- Softens the end stop of a robot's shoulder and elbow, on either side of a fixed steel nose.
- Datum: joint axis and the nose's centre line.
- Nose: 20 mm wide, so each flank lies 10 mm from the centre line; 6.3 mm high; it begins at 37.5 mm radius.
- Moving lug: radii 37.5 to 47 mm, with a radial face. It should touch when that face stands 30° from the centre line.
- Above the nose a disc turns with 0.4 mm clearance; below it 0.5 mm is free over the gear's screw heads, and 3.5 mm between them.
- Inside stands the gear's housing, at 37 mm radius; outside a plastic cover, with a bore of 48 mm radius. Up to 16.4 mm from the centre line the cover is cut away, and the nose's steel block stands there, with its flat front 49 mm from the joint axis.
- Energy: about 4 J in one hit, seldom.
- Grease and oil mist may reach it.
- 480 a year, four in each arm.

A flat piece is enough, because both faces that squeeze it stand square to the joint's plane. That allows cutting by water jet from sheet, without a mould. A laser would char the end that is to be bonded.

One end is straight and lies on the nose's flank, where it is bonded. The other is radial, at 30°, so the lug meets it over its full face. Between radii 38 and 47 mm the piece is 10 to 14.5 mm long.

The sheet is 6 mm thick, a little less than the nose, and so stays clear of the turning disc. Squeezed rubber has to go somewhere; it can swell down between the screw heads, and 1 mm inward and outward. At half its length it needs twice its section, 108 mm²; from the gear's flange up to the disc there are 11 × 10.2 = 112 mm² between housing and cover, and about 14 × 10.2 = 143 mm² between housing and block, where most of the squeezed piece lies. So it finds room, but nearly fills it beside the cover.

To take 4 J in 6 mm, half the mean length, it must push back with 670 N on average. On 9 × 6 mm that is 12 MPa, so I choose a hard grade, 90 Shore A. NBR stands the grease. The real stroke is to be tested.

The part in CadQuery (millimetres):

```python
"""Stop buffer. Of 90 Shore A; it is bonded to a flank of the block's nose."""

import math
import cadquery as cq

DISC_D = 94
STOP = dict(inner=37.5, nose=10, reach=30, buffer=6)  # reach: degrees to a buffer's face


def polar(r, angle):
    return r * math.cos(math.radians(angle)), r * math.sin(math.radians(angle))


def sector(inner, outer, start, end):
    """A part of a ring, between two angles."""
    return (
        cq.Workplane("XY")
        .moveTo(*polar(outer, start))
        .threePointArc(polar(outer, (start + end) / 2), polar(outer, end))
        .lineTo(*polar(inner, end))
        .threePointArc(polar(inner, (start + end) / 2), polar(inner, start))
        .close()
    )


BUFFER_R = (STOP["inner"] + 0.5, DISC_D / 2)

result = (
    sector(*BUFFER_R, 0, STOP["reach"])
    .extrude(STOP["buffer"])
    .cut(cq.Workplane("XY").box(2 * DISC_D, 2 * STOP["nose"], 4 * STOP["buffer"]))
)
```
